Each roller of a lathe steady sits on a part that guides it toward the work, and this is the part to design. We need 600 a year.

Distances are from the work's axis. The guide is a channel 40.00 mm wide, from 137 to 240 mm. An M16 stud pulls the part onto the channel's floor and feeds it, but the stud can only travel from 154 to 196 mm. The roller is 80 mm across, on an M16 axle, and must reach every position from 50 to 140 mm, in steps that may be set up by hand. Behind the part, the roller can't go beyond 96 mm. In front of it there is no such limit. On either side the roller's middle plane is 17 mm from the part's face.

The roller pushes outward with 3,000 N. The part must never touch the work. Coolant and fine chips get everywhere.

The stud has 42 mm of travel and the roller needs 90, so the stud must be able to change places. I give a flat bar four M16 holes in line, 40 mm apart. That is just under the stud's travel, so no position is missed. All are tapped through, so axle and stud fit from either face, and the bar can be turned over to bring the roller out in front.

The bar is C45, 25 mm thick, which gives the threads one and a half diameters. The load acts 17 + 12.5 = 29.5 mm from its middle and bends it with 88 N m. Across a hole, 24 x 25 mm remains, at about 40 MPa with the thrust. With the roller in front, the stud can double that.

The inner end is 28 mm from the first hole. The roller's radius is 40, so the end stays 12 mm clear of the work. Overall length is 176 mm. It is milled, drilled and tapped, then ground to 39.95 mm wide.

The part in build123d (millimetres):

```python
"""Slide. The origin is on the axis of the first hole, the roller's, at one face; +X points away from the work."""

from build123d import *

CHANNEL_W = 40
SLIDE_W, SLIDE_T, SLIDE_L, SLIDE_NOSE, SLIDE_EDGE = CHANNEL_W - 0.05, 25, 176, 28, 0.5  # ground to suit its channel
HOLE_PITCH = 40
HOLES = 4
SLIDE_THREAD = 16
MOUTH = 0.5  # chamfer of a tapped hole
SLIDE_HOLES = [(i * HOLE_PITCH, 0) for i in range(HOLES)]
UP = (Align.CENTER, Align.CENTER, Align.MIN)

with BuildPart() as slide:
    with Locations((SLIDE_L / 2 - SLIDE_NOSE, 0)):
        Box(SLIDE_L, SLIDE_W, SLIDE_T, align=UP)
    chamfer(slide.faces().filter_by(Plane.XY).edges(), SLIDE_EDGE)
    with Locations(*SLIDE_HOLES):
        Hole(SLIDE_THREAD / 2)
    chamfer(slide.edges().filter_by(GeomType.CIRCLE), MOUTH)

result = slide.part
```
